- Closes the rear of a servo motor, carries its rear bearing and gives the encoder and its cover a base. Datum: the housing's rear end face, on the motor's axis.
- Housing: a cross 130 mm over its arms, each 79 mm wide, with sloped corners between them. Bore 115 H7, sealed by a 1.5 mm O-ring. Four M5 tie bolts arrive from the front at 66.5 mm radius, 31° above horizontal on the right, seen from behind, and every 90° from there, and pull up to 8.5 kN each when hot.
- Bearing: runs in a steel liner, 52.08 mm outside, pressed in from 18 mm ahead of the datum to 2.5 mm behind it. Load 267 N radial, 90 N axial spring.
- Winding: ends 12 mm ahead of the datum, 9 mm at its three leads, with a 70 mm bore.
- Shaft tail: 17 mm, passes through.
- Encoder: hangs on a leaf spring by two M3 screws, 35.5 mm either side of the axis, seated 10 mm behind the datum.
- Cover: 80 mm round mouth with a channel above it, four M4 screws at 49.5 mm radius at 45°, flat gasket that runs round the channel too, up to 60 mm above the axis and 43 mm wide.
- 95 °C; 6,000 a year.

So many bosses, posts and ribs on one plate call for die casting, and A380 fills them well at this volume. The plate is 6 mm thick. Its 114.99 mm spigot and the liner's seat are turned in one chucking, because together they centre the rotor.

A 61 mm hub carries the liner forward into the winding's 70 mm bore, so the bearing adds no length behind the housing. Ribs of 3 mm tie the hub to the spigot, with drafted pockets between them.

Six millimetres is little thread for the tie bolts, so 4 mm bosses behind the plate make it 10. At 8.5 kN the thread shears over roughly π × 5 × 10 × 0.75 = 118 mm², or 72 MPa.

A collar 79.6 mm across and 4 mm high centres the cover. The two encoder posts grow out of it and are faced level with it. The cover's M4 holes are blind, so water can't follow the screws inside.

CAD program (FreeCAD, mm):

```python
"""Rear bracket. Z = 0 is the housing's rear end face; Z points to the motor's rear and Y up."""

import FreeCAD as App
import Part
from FreeCAD import Vector
from math import acos, atan2, cos, hypot, pi, radians, sin, sqrt, tan

LEAD_IN = 0.5
STOCK = 0.5
DRAFT_IN = 3
ROOT_R = 0.6
PITCH = {2: 0.4, 2.5: 0.45, 3: 0.5, 4: 0.7, 5: 0.8}
SPIGOT_H, SPIGOT_WALL, SPIGOT_PLAY = 5, 3.5, 0.01  # this spigot and one on the motor's front flange centre the rotor in the stator
GROOVE_AT = 1.2
GROOVE_W = 2
GROOVE_DEPTH = 1.2
FRAME = 130
HALF = FRAME / 2
FLANGE_T = 14
TIE_R = 66.5
TIE_ANGLE = 31
REAR_BEARING = (20, 47, 14, 28.6)  # 6204
REAR_BEARING_AT = 150
WAVE_ROOM = 2.5
LINER_D = 52
LINER_L = 20.5
HOUSING_L = 150
HOUSING_END = FLANGE_T + HOUSING_L
ARM, NOTCH = 39.5, 51.5  # half width of the cross's arms, and where the corner's slope meets them
REAR_BORE = 115
BRACKET_T = 6
BRACKET_FLOOR = REAR_BEARING_AT + REAR_BEARING[2] + WAVE_ROOM - HOUSING_END
HUB_D, RIB_T, TIE_BOSS_D, SHAFT_HOLE = 61, 3, 8.6, 19
COLLAR_D, COLLAR_WALL, COLLAR_H, POST_R, POST_D = 79.6, 3, 4, 35.5, 8
EAR_R = 49.5

ORIGIN, X_DIR, Z_DIR = Vector(0, 0, 0), Vector(1, 0, 0), Vector(0, 0, 1)


def polar(r, angle):
    return r * cos(radians(angle)), r * sin(radians(angle))


def joined(corners):
    """A closed wire through corners, each a point or the three points of an arc."""
    edges = []
    for corner, following in zip(corners, corners[1:] + corners[:1]):
        if len(corner) == 3:
            edges.append(Part.Arc(*corner).toShape())
        if corner[-1].distanceToPoint(following[0]) > 1e-5:
            edges.append(Part.LineSegment(corner[-1], following[0]).toShape())
    return Part.Wire(edges)


def outline(points, z=0):
    """A closed wire through (x, y) or (x, y, corner radius)."""
    spots = [Vector(p[0], p[1], z) for p in points]
    corners = []
    for i, (point, spot) in enumerate(zip(points, spots)):
        if len(point) == 2:
            corners.append((spot,))
            continue
        radius = point[2]
        back = (spots[i - 1] - spot).normalize()
        ahead = (spots[(i + 1) % len(spots)] - spot).normalize()
        half_angle = back.getAngle(ahead) / 2
        inward = (back + ahead).normalize()
        reach = radius / tan(half_angle)
        corners.append((spot + back * reach, spot + inward * (radius / sin(half_angle) - radius), spot + ahead * reach))
    return joined(corners)


def smooth_outline(arcs, inset, z):
    """A closed counterclockwise wire along arcs (x, y, radius) and their common tangents.

    The radius is negative where the wire turns clockwise."""
    normals = []
    for (x1, y1, r1), (x2, y2, r2) in zip(arcs, arcs[1:] + arcs[:1]):
        ratio = round((r1 - r2) / hypot(x2 - x1, y2 - y1), 9)
        normals.append(atan2(y2 - y1, x2 - x1) - acos(ratio))
    corners = []
    for i, (x, y, r) in enumerate(arcs):
        start, end = normals[i - 1], normals[i]
        sweep = (end - start) % (2 * pi) if r > 0 else -((start - end) % (2 * pi))
        radius = r - inset
        corners.append(tuple(Vector(x + radius * cos(a), y + radius * sin(a), z)
                             for a in (start, start + sweep / 2, start + sweep)))
    return joined(corners)


def revolved(points):
    """A round piece from half its section, through (radius, z)."""
    face = Part.Face(outline(points))
    face.rotate(ORIGIN, X_DIR, 90)
    return face.revolve(ORIGIN, Z_DIR, 360)


def floor_edges(part, z):
    return [e for e in part.Edges if abs(e.BoundBox.ZMin - z) < 0.01 and abs(e.BoundBox.ZMax - z) < 0.01]


def tap_drill_depth(size, depth):
    return depth + 2 * PITCH[size]


def tapped_hole(size, depth):
    """The room of a blind tapped hole that runs down from z = 0."""
    core, floor = (size - PITCH[size]) / 2, tap_drill_depth(size, depth)
    return revolved([(0, 0), (size / 2, 0), (size / 2, -depth), (core, -depth), (core, -floor), (0, -floor - core * tan(radians(20)))])


def spigot_profile(bore, face, way):
    """A spigot's outside from its root to its end, without the O-ring groove."""
    r = (bore - SPIGOT_PLAY) / 2
    return [(r, face), (r, face + way * (SPIGOT_H - LEAD_IN)), (r - LEAD_IN, face + way * SPIGOT_H)]


def groove_ring(bore, face, way):
    floor, near, far = bore / 2 - GROOVE_DEPTH, face + way * GROOVE_AT, face + way * (GROOVE_AT + GROOVE_W)
    return revolved([(floor, near), (bore / 2, near), (bore / 2, far), (floor, far)])


TIE_HOLES = [polar(TIE_R, TIE_ANGLE + 90 * k) for k in range(4)]
EAR_HOLES = [polar(EAR_R, 45 + 90 * k) for k in range(4)]
POST_HOLES = [(POST_R, 0), (-POST_R, 0)]
EAR_TAP = 7.5
POST_TAP = 7.5


def cross_points(boss_corner, fin_corner, root, inset=0):
    """The outline that housing and rear bracket share."""
    half, arm, notch = HALF - inset, ARM - inset, NOTCH - inset * tan(radians(22.5))
    quarter = [(half, -arm, fin_corner - inset), (half, arm, boss_corner - inset), (notch, arm, root + inset), (arm, notch, root + inset)]
    return [(x * c - y * s, x * s + y * c, r) for c, s in ((1, 0), (0, 1), (-1, 0), (0, -1)) for x, y, r in quarter]


LINER_SEAT = [(LINER_D / 2 + LEAD_IN, BRACKET_FLOOR - LINER_L), (LINER_D / 2, BRACKET_FLOOR - LINER_L + LEAD_IN), (LINER_D / 2, BRACKET_FLOOR),
              (SHAFT_HOLE / 2 + LEAD_IN, BRACKET_FLOOR), (SHAFT_HOLE / 2, BRACKET_FLOOR + LEAD_IN), (SHAFT_HOLE / 2, BRACKET_T + 1)]


def pilot_arcs():
    """The inside of the cover's pilot, round the two posts."""
    r, post, corner = COLLAR_D / 2 - COLLAR_WALL, POST_D / 2, 2
    x = ((r - corner) ** 2 + POST_R ** 2 - (post + corner) ** 2) / (2 * POST_R)
    y = sqrt((r - corner) ** 2 - x ** 2)
    return [(0, 0, r), (x, -y, corner), (POST_R, 0, -post), (x, y, corner),
            (0, 0, r), (-x, y, corner), (-POST_R, 0, -post), (-x, -y, corner)]


def pocket_arcs(with_post):
    """The pocket on the +X side, between the ribs at -45 and 45 degrees."""
    outer, inner = REAR_BORE / 2 - SPIGOT_WALL, HUB_D / 2 + 0.5
    boss, post, corner = 8 / 2, POST_D / 2, 2
    beside_rib = RIB_T / 2 + corner
    # (distance along the rib, distance from its middle, radius)
    side = [(sqrt((outer - corner) ** 2 - (boss + corner) ** 2), boss + corner, corner),
            (EAR_R, 0, -boss),
            (EAR_R - sqrt((boss + corner) ** 2 - beside_rib ** 2), beside_rib, corner),
            (sqrt((inner + corner) ** 2 - beside_rib ** 2), beside_rib, corner)]
    upper = [((u + v) / sqrt(2), (u - v) / sqrt(2), r) for u, v, r in side]
    lower = [(x, -y, r) for x, y, r in reversed(upper)]
    hub = [(0, 0, -inner)]
    if with_post:
        y = post + corner
        x = sqrt((inner + corner) ** 2 - y ** 2)
        hub = [(0, 0, -inner), (x, y, corner), (POST_R, 0, -post), (x, -y, corner), (0, 0, -inner)]
    return [(0, 0, outer), *upper, *hub, *lower]


def bracket_casting():
    end, hub_end = -SPIGOT_H - STOCK, BRACKET_FLOOR - LINER_L - STOCK
    collar = COLLAR_D / 2
    inset = (BRACKET_T + STOCK) * tan(radians(2))
    plate = Part.makeLoft([outline(cross_points(2, 1.2, 1), -STOCK), outline(cross_points(2, 1.2, 1, inset), BRACKET_T)], True, True)
    # Spigot and bearing hub
    hub = revolved([(0, 0), (HALF - 2, 0), (HALF - 2, -STOCK), (REAR_BORE / 2 + STOCK + 0.3, -STOCK, ROOT_R),
                    (REAR_BORE / 2 + STOCK, end), (HUB_D / 2, end), (HUB_D / 2 - 0.5, hub_end), (0, hub_end)])
    # Pilot for the cover, with two posts for the encoder's spring
    height = COLLAR_H + STOCK
    inset = height * tan(radians(DRAFT_IN))
    pilot = Part.makeCone(collar, collar - inset, height, Vector(0, 0, BRACKET_T))
    pilot = pilot.cut(Part.makeLoft([smooth_outline(pilot_arcs(), 0, BRACKET_T),
                                     smooth_outline(pilot_arcs(), -inset, BRACKET_T + height)], True, True))
    # bosses that give the tie bolts two diameters of thread
    bosses = [Part.makeCone(TIE_BOSS_D / 2, TIE_BOSS_D / 2 - inset, height, Vector(x, y, BRACKET_T)) for x, y in TIE_HOLES]
    casting = plate.multiFuse([hub, pilot] + bosses).removeSplitter()
    # the roots of the pilot and of the round bosses, without the plate's rim
    roots = [e for e in floor_edges(casting, BRACKET_T)
             if len(e.Vertexes) == 1 or hypot(e.CenterOfMass.x, e.CenterOfMass.y) < collar]
    casting = casting.makeFillet(ROOT_R, roots)
    # Cored bore
    casting = casting.cut(revolved([(0, hub_end), (LINER_D / 2 - 0.3, hub_end), (LINER_D / 2 - 1, BRACKET_FLOOR - STOCK, ROOT_R),
                                    (SHAFT_HOLE / 2 - 0.4, BRACKET_FLOOR - STOCK), (SHAFT_HOLE / 2 - 0.8, BRACKET_T), (0, BRACKET_T)]))
    # Four pockets between ribs and screw bosses
    inset = (BRACKET_FLOOR - end) * tan(radians(3.5))
    for with_post, angles in ((True, (0, 180)), (False, (90, 270))):
        arcs = pocket_arcs(with_post)
        pocket = Part.makeLoft([smooth_outline(arcs, 0, end), smooth_outline(arcs, inset, BRACKET_FLOOR)], True, True)
        pocket = pocket.makeFillet(1, floor_edges(pocket, BRACKET_FLOOR))
        for angle in angles:
            casting = casting.cut(pocket.rotated(ORIGIN, Z_DIR, angle))
    # cored leads for the cover screws
    for x, y in EAR_HOLES:
        casting = casting.cut(Part.makeCone(3.2 / 2, 3.2 / 2 - EAR_TAP * tan(radians(2.5)), EAR_TAP, Vector(x, y, BRACKET_T), Vector(0, 0, -1)))
    return casting


hub_end, top, clear = BRACKET_FLOOR - LINER_L, BRACKET_T + COLLAR_H, HUB_D / 2 + 1.5
bracket = bracket_casting()
bracket = bracket.cut(revolved([(FRAME, hub_end - 1), (FRAME, 0), *spigot_profile(REAR_BORE, 0, -1), (clear, -SPIGOT_H), (clear, hub_end),
                                *LINER_SEAT, (0, BRACKET_T + 1), (0, hub_end - 1)]))
bracket = bracket.cut(groove_ring(REAR_BORE, 0, -1))
bracket = bracket.cut(Part.makeBox(FRAME, FRAME, 2, Vector(-HALF, -HALF, top)))
for x, y in TIE_HOLES:
    bracket = bracket.cut(Part.makeCylinder(5 / 2, top + 2, Vector(x, y, -1)))
for x, y in EAR_HOLES:
    bracket = bracket.cut(tapped_hole(4, EAR_TAP).translated(Vector(x, y, BRACKET_T)))
for x, y in POST_HOLES:
    bracket = bracket.cut(tapped_hole(3, POST_TAP).translated(Vector(x, y, top)))

result = bracket.removeSplitter()
Part.show(result)
```
